A handheld flight remote has one finger button on each upper corner. The corners are mirror images, and one part should serve both.

Datum: the wall's outer edge on the button's axis, at the mid-plane of the window.

- The outline has a 23 mm radius, centred 23 mm in and 1.5 mm toward the antennas. From 3.7 mm on the other side it runs straight to 9.1 mm, then curves at 30 mm.
- Wall 1.3 mm thick. It leans in away from the mid-plane, so its inner face lies 1.4 mm in at the window's upper and lower edges. Window 25.4 mm long and 4.2 mm high, shared by the two shells, so the button is laid in before they close.
- Switch plunger: tip 10.0 mm in, 2.0 mm wide and 1.2 mm high, centred 1.3 mm toward the remote's back. 1.6 N, travel 0.25 mm.
- A circuit board lies 3.0 mm toward the back.
- 200,000 a year.

If the button is the same above and below its mid-plane, turning it over makes the left one from the right one, and one mould serves both. So everything on it is 4 mm high, 2 mm each way.

That height also settles the switch. The plunger sits 1.3 mm off the middle and reaches to 1.9, so a full-height stem covers it whichever way up the button lies. The stem is 1.8 mm wide and ends at the plunger's tip, 10 mm in.

The outside follows the remote's curve, 25.2 mm long, and stands 2.2 mm proud for the finger. At each end a leg passes through the window and hooks 1.1 mm behind the wall. The hooks start 1.6 mm in, which leaves 0.3 mm of free play behind the wall at half height, and 0.235 mm at the button's upper and lower faces, where the wall has leaned in to 1.4 mm and the hooks to 1.635 mm. The 0.235 mm is what counts, and with it they never hold the switch down.

The material is ABS, parted at half height. Walls square to the parting would have no draft and scrape along the mould as the button leaves it. So all walls lean in by 1° from half height toward both faces, which takes 0.035 mm off each wall there and leaves the button the same either way up. The stem's end leans too, and meets the plunger 0.01 mm later. A pin gate sits on the stem, which nobody sees.

The part in CadQuery (millimetres):

```python
"""Shoulder button. Drawn on the right; turned over, it serves on the left.

The origin lies on the remote's centre line, at the window's mid-plane; y points to the antennas and z away from the back.
The brief's datum stands at (67.0, 35.1, 0).
"""

import math
import cadquery as cq

DRAFT = 1.0  # from half height toward both faces
LASH = 0.3  # free play of a button over its switch, at half height
SIDE_REACH = 0.83
REMOTE_WALL = 1.3
REMOTE_EDGE = [(33, -38, 50), (62, -44.3, 10), (80.5, -29, 14), (84.6, -15.5, 16), (75.5, 23, 30), (62.5, 42.3, 23)]
SHOULDER, SHOULDER_ANGLE, SHOULDER_HALF, SHOULDER_SWITCH = (66.5, 34.5), 47, 12.6, 10.1


def tan(degrees):
    return math.tan(math.radians(degrees))


def polar(r, degrees, about=(0, 0)):
    return about[0] + r * math.cos(math.radians(degrees)), about[1] + r * math.sin(math.radians(degrees))


def whole(half):
    """A symmetric outline from its right half."""
    return [*half, *[(-p[0], *p[1:]) for p in reversed(half) if p[0]]]


def outline(points, z=0, inset=0):
    """A closed wire through the corners (x, y, radius), moved inward by inset."""
    at = [cq.Vector(x, y, 0) for x, y, _ in points]
    corners = []
    for k, p in enumerate(at):
        come, go = (p - at[k - 1]).normalized(), (at[(k + 1) % len(at)] - p).normalized()
        turn = math.atan2(come.cross(go).z, come.dot(go))
        inward = cq.Vector(-come.y - go.y, come.x + go.x, 0).normalized()
        tip = p + inward * (inset / math.cos(turn / 2))
        convex = math.copysign(1, turn)
        r = points[k][2] - convex * inset
        reach = r * math.tan(abs(turn) / 2)
        arc = (tip - come * reach, tip + inward * (convex * r * (1 / math.cos(turn / 2) - 1)), tip + go * reach)
        corners.append([(v.x, v.y) for v in arc])
    path = cq.Workplane("XY", origin=(0, 0, z)).moveTo(*corners[-1][2])
    for start, middle, end in corners:
        path = path.lineTo(*start).threePointArc(middle, end)
    return path.close().val()


def prism(points, height, draft, inset):
    """True to the outline at z = 0; upward the walls lean in by draft, or out if it is negative."""
    levels = [outline(points, 0, inset), outline(points, height, inset + height * tan(draft))]
    return cq.Workplane(obj=cq.Solid.makeLoft(levels, True))


def shoulder_frame():
    """x points out through the right shoulder button."""
    return cq.Plane(origin=(*SHOULDER, 0), xDir=(*polar(1, SHOULDER_ANGLE), 0), normal=(0, 0, 1))


def block(x0, x1, y0, y1, height):
    """A drafted block in the shoulder's frame."""
    lean = 2 * height * tan(DRAFT)
    return (
        cq.Workplane(shoulder_frame())
        .center((x0 + x1) / 2, (y0 + y1) / 2)
        .rect(x1 - x0, y1 - y0)
        .workplane(offset=height)
        .rect(x1 - x0 - lean, y1 - y0 - lean)
        .loft(ruled=True)
    )


edge = whole(REMOTE_EDGE)


def band(outer, inner):
    return prism(edge, 2, DRAFT, outer).cut(prism(edge, 3, -DRAFT, inner))


def across(y0, y1):
    return block(-12, 6, y0, y1, 3)


button = band(-2.2, 0.3).intersect(across(-SHOULDER_HALF, SHOULDER_HALF))
for way in (1, -1):  # legs that hook behind the wall
    leg = across(*sorted((way * SHOULDER_HALF, way * (SHOULDER_HALF - 1.4))))
    hook = across(*sorted((way * (SHOULDER_HALF - 1), way * (SHOULDER_HALF + 1.2))))
    button = button.union(band(0, 2.8).intersect(leg))
    button = button.union(band(REMOTE_WALL + LASH, 2.8).intersect(hook))
button = button.union(block(SIDE_REACH - SHOULDER_SWITCH, 0.8, -0.9, 0.9, 2))
button = button.mirror("XY", union=True)  # the half below the parting

result = button
```
